- Covers the top and back of a dredging auger and leads the loosened sludge into a suction box.
- Datum: the auger's axis; y from the robot's centre line, right positive.
- Auger: 200 mm across, open to the front and below.
- Side plates: inner faces at y -322 and 250. They carry the auger's bearings.
- Suction box: its mouth meets the hood's back 138 mm behind the axis. Inside, it is 476 mm wide at the centre line, from 104 below the axis to 88 above.
- Left arm: welded on the back at y -274 to -312. If the lift jams it pulls 16 kN to the rear. A 10 mm doubler inside the hood, joined to the side plate, backs it.
- Abrasive sand, stones up to fist size.
- 40 a year.

Top and back are one 4 mm S235 sheet with a single square bend, 572 mm long between the side plates. The bend stiffens the hood's upper rear edge and saves a weld where sludge would grind at it.

The flights clear the top by 15 mm and the back by 34 mm. The top ends 27 mm ahead of the axis, so the auger's front stays open to the bed.

The mouth is 460 × 175 mm with 12 mm corners, slightly smaller than the box behind it. That leaves a land of 8 mm at the sides, 12 mm below and 5 mm above, inside the box's walls, so that their edges stand on whole sheet for welding.

Four millimetres alone would be thin for the arm's 16 kN. To the left of the mouth I cut nothing from the sheet but four slots for weld, so that the doubler lies flat behind the arm and can take the pull to the side plate.

Welded only round its edges, the doubler wouldn't take it, because the arm pulls the sheet away from it. Nearly all the pull comes through the arm's inner plate, at y -274 to -284, halfway across the 84 mm between side plate and box wall. That would bend the sheet with 16 000 × 84 / 8 = 168 000 N mm, which is 366 MPa even on a strip as high as the doubler, 172 mm; S235 yields at 235. So the back has four upright slots of 12 × 40 mm, centred at y -262 and -296, 4 and 60 mm below the axis, on both sides of that plate. Filled with weld from behind before the arm goes on, they tie the sheet to the doubler, whose 10 mm bear the same bending at 59 MPa, or at 117 if the side plate and the box wall, both thinner, let its edges turn. The pull puts 9 MPa on the weld in the slots.

The part in FreeCAD (millimetres):

```python
"""Hood. The origin is the robot's, not the auger's axis, which lies at x -393, z 132; x runs to the rear, y to the right, z up."""

import math
import FreeCAD as App
import Part
from FreeCAD import Vector

HOOD_T, HOOD_TOP, HOOD_FRONT, HOOD_REAR, HOOD_LOW, HOOD_Y = 4, 251, -420, -255, 20, (-322, 250)
HOOD_MOUTH = (230, 40, 215)
WELD_SLOT, WELD_SLOTS = (40, 12), [(y, z) for y in (-262, -296) for z in (72, 128)]  # filled with weld, they tie the sheet to the doubler on both sides of the left arm's inner plate


def folded(x, z, thick, radius):
    """Sheet metal bent once, from the front edge over the top and down the rear; x and z are those of its inner skin."""
    y0, y1 = HOOD_Y
    cx, cz = x - radius, z - radius

    def on_bend(r, degrees):
        a = math.radians(degrees)
        return Vector(cx + r * math.cos(a), y0, cz + r * math.sin(a))

    outer = radius + thick
    front = [Vector(HOOD_FRONT, y0, z), Vector(HOOD_FRONT, y0, z + thick)]
    low = [Vector(x + thick, y0, HOOD_LOW), Vector(x, y0, HOOD_LOW)]
    profile = Part.Wire([
        Part.LineSegment(front[0], front[1]).toShape(),
        Part.LineSegment(front[1], on_bend(outer, 90)).toShape(),
        Part.Arc(on_bend(outer, 90), on_bend(outer, 45), on_bend(outer, 0)).toShape(),
        Part.LineSegment(on_bend(outer, 0), low[0]).toShape(),
        Part.LineSegment(low[0], low[1]).toShape(),
        Part.LineSegment(low[1], on_bend(radius, 0)).toShape(),
        Part.Arc(on_bend(radius, 0), on_bend(radius, 45), on_bend(radius, 90)).toShape(),
        Part.LineSegment(on_bend(radius, 90), front[0]).toShape(),
    ])
    return Part.Face(profile).extrude(Vector(0, y1 - y0, 0))


def upright_slot(x, y, z, length, width, depth):
    """A slot along z, centred on y and z, that goes from x to the rear."""
    r, h = width / 2, length / 2 - width / 2
    a, b = Vector(x, y - r, z - h), Vector(x, y + r, z - h)
    c, d = Vector(x, y + r, z + h), Vector(x, y - r, z + h)
    outline = Part.Wire([
        Part.Arc(a, Vector(x, y, z - h - r), b).toShape(),
        Part.LineSegment(b, c).toShape(),
        Part.Arc(c, Vector(x, y, z + h + r), d).toShape(),
        Part.LineSegment(d, a).toShape(),
    ])
    return Part.Face(outline).extrude(Vector(depth, 0, 0))


x, z = HOOD_REAR - HOOD_T, HOOD_TOP - HOOD_T
half, low, high = HOOD_MOUTH
hood = folded(x, z, HOOD_T, HOOD_T)

mouth = Part.makeBox(HOOD_T, 2 * half, high - low, Vector(x, -half, low))
mouth = mouth.makeFillet(12, [e for e in mouth.Edges if abs(e.Length - HOOD_T) < 1e-6])
slots = [upright_slot(x, sy, sz, *WELD_SLOT, HOOD_T) for sy, sz in WELD_SLOTS]
for opening in [mouth] + slots:
    hood = hood.cut(opening)

result = hood.removeSplitter()
Part.show(result)
```
